- Turns the lift of a hand lever into the pull on a latch rod beside a tube.
- Datum: the shaft's axis, and the flange face of the shaft's bush, distances outward.
- Shaft: 9 mm, ending 7.7 mm out. A 3 mm hole crosses it at 3.95 mm, 15° from the horizontal, rising toward the latch.
- Rod: its axis lies 39 mm below the shaft and 12.7 mm out. It ends in a flat tongue, 3.2 mm thick and 7.5 high, slotted for a 3 mm pin.
- The arm's machined flat lies 4.2 mm out beside the rod; keep clear of it.
- Motion: 11°, which draws the rod 7.4 mm.
- Load: 18 to 36 N from the spring; 390 N at the rod if the latch jams and the lever is pulled with 150 N.
- Sea water; 200 a year.

The rod lies further out than the shaft's end, so the crank has to step sideways by 8.75 mm on its way down. The 390 N also twists it there, so I mill it from 6061 plate, 7.5 mm thick along the shaft, with the step as a slope between two flat ends.

It tapers from a 16 mm boss to a 7 mm tip, following the bending. Just below the boss, 390 × 31 mm over 254 mm³ gives 48 MPa; at the fork's root, 390 × 6 mm over 42 mm³ gives 56 MPa.

The tip is a fork. Its 4 mm gap leaves 0.4 mm each side of the tongue and runs 6 mm above the pin, so the tongue never touches its root. Each prong is 1.75 mm thick. A 3 mm hole through both holds the pin by its press.

The boss has a 9 mm bore and a 3 mm cross hole, slanted 15° to meet the shaft's. The lower end clears the arm's flat by nearly 5 mm.

The part in build123d (millimetres):

```python
"""Crank. The origin lies on the shaft's axis, at the boss's inner face, 0.2 mm outside the bush's flange face.
x runs along the rod toward the latch, y up and z outward. CRANK_Y and ROD_S are measured from the tube's axis."""

import math
from typing import NamedTuple
from build123d import *

STOCK = 2
EDGE = 0.5  # lead-in chamfers
PIVOT_Z = 39
SHAFT_D = 9
HUB_D = 16
LEVER_PIN_SLANT = 15
PIN_D = 3
CRANK_Y, CRANK_T, CRANK_TIP_D, CRANK_STRAIGHT, FORK_GAP, FORK_DEPTH = 21.5, 7.5, 7, 6, 4, 6
ROD_S = 34
CLEVIS_D = 3
CRANK_SET = ROD_S - CRANK_T / 2 - CRANK_Y


def slant(degrees):
    """The unit vector in the xy plane at that angle from +x."""
    return Vector(math.cos(math.radians(degrees)), math.sin(math.radians(degrees)), 0)


Z = Vector(0, 0, 1)


class Drilling(NamedTuple):
    """A drilled hole: its mouth, its way in, and the drill's diameter and full depth; sink is the diameter of a 90 degree countersink."""

    at: Vector
    along: Vector
    d: float
    depth: float
    tap: float = 0
    tap_depth: float = 0
    pitch: float = 0
    sink: float = 0


def drill(*holes):
    for hole in holes:
        with Locations(Plane(hole.at - hole.along * STOCK, z_dir=hole.along)):
            Cylinder(hole.d / 2, hole.depth + STOCK, align=(Align.CENTER, Align.CENTER, Align.MIN), mode=Mode.SUBTRACT)
            if hole.tap:
                Cylinder(hole.tap / 2, hole.tap_depth + STOCK, align=(Align.CENTER, Align.CENTER, Align.MIN), mode=Mode.SUBTRACT)
        if hole.sink:
            with Locations(Plane(hole.at - hole.along * EDGE, z_dir=hole.along)):
                Cone(hole.sink / 2 + EDGE, 0, hole.sink / 2 + EDGE, align=(Align.CENTER, Align.CENTER, Align.MIN), mode=Mode.SUBTRACT)


def outline(corners, plane=Plane.XY):
    with BuildSketch(plane) as sketch:
        with BuildLine():
            Polyline(corners, close=True)
        make_face()
    return sketch.sketch


PIN_WAY = slant(LEVER_PIN_SLANT)
CRANK_KNEES = (-HUB_D / 2, CRANK_STRAIGHT - PIVOT_Z)  # y at which the set begins and ends
CRANK_BORE = Drilling(Vector(), Z, SHAFT_D, CRANK_T + 1, sink=SHAFT_D + 2 * EDGE)
CRANK_PIN_HOLE = Drilling(PIN_WAY * HUB_D / 2 + Z * CRANK_T / 2, -PIN_WAY, PIN_D, HUB_D + 1, sink=PIN_D + 2 * EDGE)
CRANK_FLANK = math.degrees(math.asin((HUB_D - CRANK_TIP_D) / 2 / PIVOT_Z))


def crank_outline():
    with BuildSketch() as crank:
        with BuildLine():
            boss = CenterArc((0, 0), HUB_D / 2, -CRANK_FLANK, 180 + 2 * CRANK_FLANK)
            tip = CenterArc((0, -PIVOT_Z), CRANK_TIP_D / 2, 180 + CRANK_FLANK, 180 - 2 * CRANK_FLANK)
            Line(boss @ 1, tip @ 0)
            Line(tip @ 1, boss @ 0)
        make_face()
    return crank.sketch


with BuildPart() as crank:
    extrude(crank_outline(), CRANK_SET + CRANK_T, Z)
    inner = [(HUB_D, 0), (CRANK_KNEES[0], 0), (CRANK_KNEES[1], CRANK_SET), (-PIVOT_Z - HUB_D, CRANK_SET)]
    extrude(outline(inner + [(y, z + CRANK_T) for y, z in inner[::-1]], Plane.YZ), HUB_D, both=True, mode=Mode.INTERSECT)
    with Locations((0, FORK_DEPTH - PIVOT_Z, CRANK_SET + CRANK_T / 2)):
        Box(HUB_D, HUB_D, FORK_GAP, align=(Align.CENTER, Align.MAX, Align.CENTER), mode=Mode.SUBTRACT)
    with Locations((0, -PIVOT_Z)):
        Hole(CLEVIS_D / 2)
    drill(CRANK_BORE, CRANK_PIN_HOLE)

result = crank.part
```
